A drone's camera head tilts between two fixed supports. Design the left one, 100,000 a year. It holds the servo's output still, so that the head turns round it.

Datum: the tilt axis, x to the left, y toward the tail, z up. The output begins at x 10.4 and is 2.8 mm long, 3 mm round with two flats 2.4 apart. Its peak torque is 15 mN m. The chin above lies at z 12.2, with a 1.4 mm screw coming down at x 12.5, y 0, which reaches about 3 mm into the part. A guard stands at x 15.0. Behind, the hull's front wall leans forward as it rises, from y 17.0 at z -7 to y 15.2 at z 0.

The right support has its inner face at x -10.4 and a screw hole at y 14.2, z -7. Its 1.4 mm screw reaches 3.4 mm past that face. The two supports must brace each other there. The head is 20 mm wide between them. Looking straight down, its underside stands at y 12.0, from z -9 to 4.2.

With one screw into the chin, a knock on the head could turn the cheek about that screw, so it needs the second hold at the tie. I mould the tie bar in one piece with this cheek. It runs across behind the head to x -10.4, is 3.2 mm thick at that end, and takes the screw in a 4.5 mm deep pilot. With the head looking down, about 0.4 mm remains between them.

The cheek itself is an ABS drum on the axis, 15.6 mm across, open toward the head, with a 1.3 mm rim and a 1.1 mm outer wall. It ends at x 14.6, clear of the guard. A boss in its middle has a socket with two flats, 0.02 mm larger a side than the output. The output's flats are only 1.8 mm wide, so even that lets the camera rock about 1.3 degrees either way, enough to unsteady the picture. Before it is made, the socket's flats must come from 2.44 to 2.38 mm apart, so that they grip the output.

A neck rises to the chin and holds the upright pilot, which needs the mould's one slide. A 2.4 mm thick arm joins drum and tie.

CAD program (CadQuery, mm):

```python
"""Left cheek."""

import math
import cadquery as cq

WALL = 1.1
DRAFT = 1.0
RIB_DRAFT = 0.6
LEAD_IN = 0.3  # chamfer at the socket's mouth
SMALL_L = 4
SMALL_PILOT = 1.1
SMALL_BOSS = 3.2
CHIN_Z = 40.2
TILT_AT = (0, -67.5, 28)
SPLINE_D = 3
SPLINE_FLAT = 2.4
SPLINE_L = 3
CHEEK_X0 = 10.4
CHEEK_X1 = 14.6
CHEEK_R = 7.8
CHEEK_TIE = (14.2, -7)  # (y, z) of the screw that ties the cheeks


def slope(angle):
    return math.tan(math.radians(angle))


SIDE = "YZ"  # outlines in (y, z), drawn along x


def prism(outline, start, stop, draft=0.0):
    """An outline drawn from start to stop along x; it narrows by the draft."""
    return cq.Workplane(SIDE, origin=(start, 0, 0)).polyline(outline).close().extrude(stop - start, taper=draft)


def post(d, start, stop, draft=0.0, at=(0, 0)):
    """A round of diameter d at start, drawn to stop along x; it narrows by the draft."""
    length = stop - start
    seat = cq.Vector(start, *at), cq.Vector(1, 0, 0)
    if draft:
        solid = cq.Solid.makeCone(d / 2, d / 2 - length * slope(draft), length, *seat)
    else:
        solid = cq.Solid.makeCylinder(d / 2, length, *seat)
    return cq.Workplane(obj=solid)


def cheek_pilot():
    top = CHIN_Z - TILT_AT[2]
    start = top - SMALL_L + 0.4
    return (
        cq.Workplane("XY", origin=((CHEEK_X0 + CHEEK_X1) / 2, 0, start))
        .circle(SMALL_PILOT / 2)
        .extrude(top - start)
    )


def cheek_plate():
    """A drum on the tilt axis, with a neck up to the chin and an arm back to the tie."""
    top, (tie_y, tie_z) = CHIN_Z - TILT_AT[2], CHEEK_TIE
    neck = [(-2.6, 5), (2.6, 5), (3.4, top), (-3.4, top)]
    arm = [(4.2, -4.2), (tie_y - 1, tie_z - 1.4), (tie_y, tie_z + 1.6), (5.6, -1.2)]
    return (
        post(2 * CHEEK_R, CHEEK_X0, CHEEK_X1, DRAFT)
        .faces(">X")
        .edges()
        .chamfer(0.7)
        .union(prism(neck, CHEEK_X0, CHEEK_X1 - 0.2, RIB_DRAFT))
        .union(prism(arm, CHEEK_X0, CHEEK_X0 + 2.4))
        .union(post(4.8, CHEEK_X0, CHEEK_X1 - 0.6, DRAFT, at=CHEEK_TIE))
        .cut(post(2 * (CHEEK_R - 1.3), CHEEK_X0, CHEEK_X1 - WALL, DRAFT))
        .cut(cheek_pilot())
    )


def spline_shape(play, x0, x1):
    profile = (
        cq.Sketch()
        .circle(SPLINE_D / 2 + play)
        .rect(SPLINE_FLAT + 2 * play, 2 * SPLINE_D, mode="i")
    )
    return cq.Workplane(SIDE, origin=(x0, 0, 0)).placeSketch(profile).extrude(x1 - x0)


cheek = (
    cheek_plate()
    .union(post(SPLINE_D + 2.2, CHEEK_X0, CHEEK_X1 - 0.5, -DRAFT))
    .cut(spline_shape(0.02, CHEEK_X0, CHEEK_X0 + SPLINE_L))  # keys the servo's output
    .cut(post(SPLINE_D + 2 * LEAD_IN, CHEEK_X0, CHEEK_X0 + LEAD_IN + 0.1, 45))
    .union(post(SMALL_BOSS, -CHEEK_X0, CHEEK_X0, -RIB_DRAFT, at=CHEEK_TIE))
    .cut(post(SMALL_PILOT, -CHEEK_X0, -CHEEK_X0 + 4.5, at=CHEEK_TIE))
)

result = cheek
```
